Eight small pulleys have to be held inside a closed gas chamber, where they turn strings from the legs out to the ribs of a soft robot.

- Datum: centre of the chamber's floor. The chamber is 48 mm across and 15 mm high under its cap, with two 4 mm pegs, 3 high, at radius 11, in the planes of two opposite legs.
- Pulleys: 8 mm across, 3 wide, on pins of 1.5 x 8 mm with a knurl at one end, 1.54 mm over its teeth.
- Strings, 0.38 mm: they come from points at radius 33.4, 7.8 mm below the floor, 2.1 mm to either side of four leg planes. They leave over the pulleys at radius 19.5, height 11.9, falling 21.6 degrees, at 12 degrees to one side of each leg plane and 33 to the other.
- Pull: 1.35 N at most.
- A new string is pushed in blind from below and must find its way out.
- Gas enters at the cap's centre and must reach all eight lines with little dead volume.
- 5 a year.

Separate brackets would leave the chamber mostly empty, and every beat would have to fill it with gas. I make one block, 47.6 mm across and 14.5 high, and cut away little more than the pulleys, strings and gas need.

Each pulley leans so that its plane holds both the string's way in and its way out. Its pocket leaves 0.15 mm round it and on each side, less than half the string's thickness. A slack string can't leave the groove, and a pushed one is turned toward its exit. A funnel from 3.8 to 1.2 mm catches it on the way up.

Gas spreads from a shallow hollow in the top through four channels to a step round the rim, which opens into all the pockets.

Resin printing holds these narrow gaps and is gas-tight, and powder would be hard to clear from the pockets. Pin seats are reamed through both cheeks in line. A 1.2 mm hole runs on behind each pin, so it can be knocked out.

The model, in FreeCAD:

```python
"""Pulley carrier. Each pocket shrouds its pulley. It keeps a slack string in the groove, and turns one that is pushed up the liner toward the gland.

The gas runs from the hollow in the top through four feeds to the step round the rim, which opens into all eight pockets."""

import math
import FreeCAD as App
import Part
from FreeCAD import Vector

FIT = 0.2  # play on each side of a printed seat
LEAD_IN = 0.5
BELL_D, APEX_H, SEAM_H, DOME_R = 164, 140, 82, 67
BELL_WALL = 3  # Shore 00-10, about 56 kPa
LAP_T = 0.5
RIBS, RIB_AZ, RIB_T = 8, 15, 0.1
BOND = 0.1  # film of silicone adhesive on ribs and flap
BEND_ANGLE, RIB_RANGE = 28, 18
GUIDE_ANGLES = (36, 48, 60)
GUIDE_OFFSETS = (10.5, 9.5, 7.5)
STRING_D = 0.38
LEGS = 4
LEG_AZ = 27
LEAN = 20
HUB_TOP_H = 129
CHAMBER_R, FLOOR_H, PEG_R, PEG_D, PEG_HEIGHT = 24, 114, 11, 4, 3
LINER_R = 72
LINER_Y = 2.1
CORNER_S, LINER_NOSE = 113, 11  # the nose runs on from the corner toward the pulley
PULLEY_D = 8
PULLEY_W = 3
GROOVE_ROOT_D = 6.8
PIN_D = 1.5
PIN_L = 8
PIN_ENTRY_D = 2
KNOCK_OUT_D = 1.2
PULLEY_TOP_R, PULLEY_TOP_H, PIN_REACH = 19.5, 125.9, 22  # the rims of the leaning pulleys stand clear of the chamber's wall
KEEPER_GAP, FUNNEL_D, THROAT_D = 0.15, 3.8, 1.2  # round and beside a pulley there is less room than half a string
CARRIER_PLAY, PLENUM_R, FEED_W, FEED_DEPTH, MANIFOLD_W, MANIFOLD_DEPTH = 0.5, 8, 3, 1.5, 1.5, 4


def sin(angle):
    return math.sin(math.radians(angle))


def cos(angle):
    return math.cos(math.radians(angle))


def turned(point, azimuth):
    return App.Rotation(Vector(0, 0, 1), azimuth).multVec(point)


RIB_PITCH = 360 / RIBS
DOME_H = APEX_H - DOME_R
CROWN_R = BELL_D / 2 - math.sqrt((DOME_R + LAP_T) ** 2 - (SEAM_H - DOME_H) ** 2)
LINING_R = DOME_R - BELL_WALL
WRAP_R = (GROOVE_ROOT_D + STRING_D) / 2


def lining(angle, depth=0):
    """A point in the plane XZ that lies so deep under the bell's inside."""
    return Vector(CROWN_R + (LINING_R - depth) * sin(angle), 0, DOME_H + (LINING_R - depth) * cos(angle))


def strip(angle, depth=0):
    """A point in the plane XZ that lies so deep under a rib's outer face."""
    return lining(angle, BOND + depth)


def under_rib(angle, offset):
    """A point of a guide or an anchor, so far under the strip."""
    return strip(angle, RIB_T + offset)


PULLEY_TOP = Vector(PULLEY_TOP_R, 0, PULLEY_TOP_H)
BEND = strip(BEND_ANGLE)
FIRST_EYE = under_rib(GUIDE_ANGLES[0], GUIDE_OFFSETS[0])
STRING_WAY = (BEND + App.Rotation(Vector(0, 1, 0), RIB_RANGE / 2).multVec(FIRST_EYE - BEND) - PULLEY_TOP).normalize()
LEG_WAY = Vector(-sin(LEAN), 0, cos(LEAN))
CAP_PEG_AZ = RIB_AZ + RIB_PITCH / 2 - LEG_AZ
CAP_SCREW_AZ = CAP_PEG_AZ + RIB_PITCH


class MuscleLine:
    """One muscle line in the frame's coordinates, from the liner's corner to the pulley.

    The liner curves from the leg toward the pulley, which leans so that its plane holds the string's way in and its way out."""

    def __init__(self, number):
        self.azimuth = RIB_AZ - LEG_AZ + number * RIB_PITCH
        leg, side = number // 2 * 360 / LEGS, 1 if number % 2 else -1
        self.corner = turned(Vector(LINER_R, side * LINER_Y, 0) + LEG_WAY * CORNER_S, leg)
        top, out = turned(PULLEY_TOP, self.azimuth), turned(STRING_WAY, self.azimuth)
        down = (self.corner - top - out * (self.corner - top).dot(out)).normalize()
        axis = down.cross(out)
        self.pulley = App.Placement(top + down * WRAP_R, App.Rotation(out, axis.cross(out), axis, "XZY"))
        corner = self.pulley.inverse().multVec(self.corner)
        self.wrap_start = math.degrees(math.atan2(corner.y, corner.x) - math.acos(WRAP_R / corner.Length)) % 360
        self.run = self.wrap(self.wrap_start) - self.corner

    def wrap(self, angle):
        """A point of the string in the pulley's groove."""
        return self.pulley.multVec(Vector(WRAP_R * cos(angle), WRAP_R * sin(angle), 0))


LINES = [MuscleLine(k) for k in range(RIBS)]

height, radius, room = HUB_TOP_H - FLOOR_H - CARRIER_PLAY, CHAMBER_R - FIT, PULLEY_D / 2 + KEEPER_GAP
lowered = App.Placement(Vector(0, 0, -FLOOR_H), App.Rotation())

carrier = Part.makeCylinder(radius, height - MANIFOLD_DEPTH)
carrier = carrier.makeChamfer(LEAD_IN, [e for e in carrier.Edges if e.BoundBox.ZMax < LEAD_IN])
carrier = carrier.fuse(Part.makeCylinder(radius - MANIFOLD_W, height)).removeSplitter()
for azimuth in (0, 180):
    carrier = carrier.cut(Part.makeCylinder(PEG_D / 2 + FIT / 2, PEG_HEIGHT + LEAD_IN, turned(Vector(PEG_R, 0, 0), azimuth)))

carrier = carrier.cut(Part.makeCylinder(PLENUM_R, FEED_DEPTH, Vector(0, 0, height - FEED_DEPTH)))
feed = Part.makeBox(radius, FEED_W, FEED_DEPTH, Vector(0, -FEED_W / 2, height - FEED_DEPTH))
for k in range(LEGS):
    carrier = carrier.cut(feed.rotated(Vector(0, 0, 0), Vector(0, 0, 1), CAP_SCREW_AZ + k * 360 / LEGS))

# pocket and pin holes, with the pulley's axis on Z and the string's way out along X
half = PULLEY_W / 2 + KEEPER_GAP
far = 4 * room
slot = Part.Wire([
    Part.LineSegment(Vector(0, -room, -half), Vector(far, -room, -half)).toShape(),
    Part.Arc(Vector(far, -room, -half), Vector(far + room, 0, -half), Vector(far, room, -half)).toShape(),
    Part.LineSegment(Vector(far, room, -half), Vector(0, room, -half)).toShape(),
    Part.Arc(Vector(0, room, -half), Vector(-room, 0, -half), Vector(0, -room, -half)).toShape(),
])
pulley_cuts = [
    Part.Face(slot).extrude(Vector(0, 0, 2 * half)),
    Part.makeCylinder(PIN_ENTRY_D / 2, PIN_REACH - PIN_L / 2, Vector(0, 0, PIN_L / 2)),
    Part.makeCylinder(PIN_D / 2, PIN_REACH + PIN_L / 2, Vector(0, 0, -PIN_L / 2)),
    Part.makeCylinder(KNOCK_OUT_D / 2, 2 * PIN_REACH, Vector(0, 0, -PIN_REACH)),
]

for line in LINES:
    place = (lowered * line.pulley).toMatrix()
    for tool in pulley_cuts:
        carrier = carrier.cut(tool.transformed(place))
    way = Vector(line.run).normalize()
    nose = lowered.multVec(line.corner + way * LINER_NOSE)
    carrier = carrier.cut(Part.makeCone(FUNNEL_D / 2, THROAT_D / 2, line.run.Length - LINER_NOSE, nose, way))

result = carrier.removeSplitter()
Part.show(result)
```
